We need a control knob for the thermostats of a countertop grill, two per grill, 6,000 a year.

Heights are from the panel's face, on the spindle's axis. The spindle is 6 mm thick and 4.6 mm across its flat, and ends 22.2 mm up. The flat runs 12 mm down from that end. A bought spring clip, 10 mm long and 0.3 mm thick, goes round it and holds the knob by friction. The pointer belongs on the flat's side. Two screw heads, 8 mm wide and 3.1 mm high, sit 14 mm to either side of the axis and should be hidden. Engraved scale marks start 29 mm from the axis and must stay visible.

The dial turns 270° against light friction. Users have greasy fingers and look from above at arm's length. The panel gets warm, and the knob is wiped with detergent every day.

The knob must stay cool to the touch, resist fat and detergent, and be readable at arm's length. Black phenolic does the first two and suits compression moulding at 6,000 a year. The mould has two halves that part at the skirt's rim.

The skirt is 56 mm across, which hides the screw heads and ends 1 mm inside the scale marks. Its rim runs 1 mm above the panel. A grip rises from it to about 26 mm above the panel, round at the back and drawn to a point at the front, so it gives greasy fingers leverage and shows the setting. A small dot marks the point, and a shallow dimple takes the thumb. As moulded, the dot is a hollow 2.6 mm wide, black on black, and can't be read at arm's length, so it is filled with white heat-resistant epoxy enamel, which also stands fat and detergent. The enamel lies flush, so that it shows from above at every setting and the cloth passes over it. Filling and wiping off add one hand operation per knob after moulding.

Coring from below leaves a skirt wall of 3 mm. The grip's top stays up to 6.5 mm thick, so it cures last and sets the time in the mould. A central boss remains, with a D-shaped seat 0.3 mm larger than the spindle all round for the clip. The clip grips over 10 mm, and about 3 mm of wall surrounds the seat. Skirt and grip have 2° and 5° of draft.

The model, in FreeCAD:

```python
"""Knob. z = 0 is the skirt's rim, 1 mm above the panel's face; SPINDLE_L counts from the back of the panel, which is SHEET_T thick."""

import FreeCAD as App
import Part
from FreeCAD import Vector
from math import asin, atan2, cos, degrees, radians, sin, sqrt, tan

SHEET_T = 0.8
SPINDLE_D = 6
SPINDLE_FLAT = 1.6
SPINDLE_L = 23
KNOB_D, KNOB_H, KNOB_GAP, GRIP_R = 56, 25, 1, 17
KNOB_SEAT, D_CLIP_L, D_CLIP_T = SPINDLE_L - SHEET_T - KNOB_GAP, 10, 0.3
UP = Vector(0, 0, 1)


def knob_shield(r, point, height):
    """The grip's outline: round at the back, pointed toward +y."""
    tip_r = 4
    side_r = (r**2 + (point + 4) ** 2) / (2 * r)
    side_x = r - side_r  # centre of the right side's arc, at y = -4
    rise = sqrt((side_r - tip_r) ** 2 - side_x**2)  # centre of the tip's arc above it
    meet = degrees(atan2(rise, -side_x))  # where side and tip meet

    def outline(z):
        inset = z * tan(radians(5))
        return Part.Wire([
            Part.makeCircle(r - inset, Vector(0, -4, z), UP, 180, 360),
            Part.makeCircle(side_r - inset, Vector(side_x, -4, z), UP, 0, meet),
            Part.makeCircle(tip_r - inset, Vector(0, -4 + rise, z), UP, meet, 180 - meet),
            Part.makeCircle(side_r - inset, Vector(-side_x, -4, z), UP, 180 - meet, 180),
        ])

    return Part.makeLoft([outline(0), outline(height)], True, True)


def knob_dome(r, rim, crown):
    rim_r = r - rim * tan(radians(2))
    rise = crown - rim
    dome_r = (rim_r**2 + rise**2) / (2 * rise)
    half = atan2(rise, rim_r)  # half the arc's angle
    sides = Part.makePolygon([
        Vector(0, 0, crown),
        Vector(0, 0, 0),
        Vector(r, 0, 0),
        Vector(rim_r, 0, rim),
    ])
    arc = Part.Arc(
        Vector(rim_r, 0, rim),
        Vector(dome_r * sin(half), 0, crown - dome_r * (1 - cos(half))),
        Vector(0, 0, crown),
    ).toShape()
    profile = Part.Face(Part.Wire(sides.Edges + [arc]))
    return profile.revolve(Vector(0, 0, 0), UP, 360)


def d_section(r, flat, z):
    x = sqrt(r**2 - flat**2)
    angle = degrees(asin(flat / r))
    return Part.Wire([
        Part.makeCircle(r, Vector(0, 0, z), UP, 180 - angle, 360 + angle),
        Part.makeLine(Vector(x, flat, z), Vector(-x, flat, z)),
    ])


grip = knob_shield(GRIP_R, 26, KNOB_H + 1).common(knob_dome(KNOB_D / 2, 16, KNOB_H))
top = max(grip.Faces, key=lambda f: f.CenterOfMass.z)
grip = grip.makeFillet(
    1.5,
    [e for e in top.Edges if not e.Degenerated and not isinstance(e.Curve, Part.Circle)],
)

# cored from below round the boss
core = (
    knob_dome(KNOB_D / 2 - 3, 3.5, 13.5)
    .fuse(knob_shield(GRIP_R - 3, 22, 18))
    .cut(Part.makeCone(6.4, 6.8, D_CLIP_L, Vector(0, 0, KNOB_SEAT - D_CLIP_L)))
)

# seat of the spring clip for a 6 mm D spindle
seat_r, seat_flat = SPINDLE_D / 2 + D_CLIP_T, SPINDLE_FLAT + D_CLIP_T
flare = KNOB_SEAT * tan(radians(0.55))
seat = Part.makeLoft(
    [
        d_section(seat_r + flare, seat_flat + flare, 0),
        d_section(seat_r, seat_flat, KNOB_SEAT),
    ],
    True,
    True,
)

knob = (
    knob_dome(KNOB_D / 2, 5, 17)
    .fuse(grip)
    .cut(Part.makeSphere(15, Vector(0, 0, KNOB_H + 14), Vector(0, 1, 0)))  # thumb dimple
    .cut(Part.makeSphere(1.5, Vector(0, 19.5, KNOB_H - 3.5)))  # pointer's dot, filled flush with white enamel
    .cut(core)
    .cut(seat)
    .removeSplitter()
)

result = knob
Part.show(result)
```
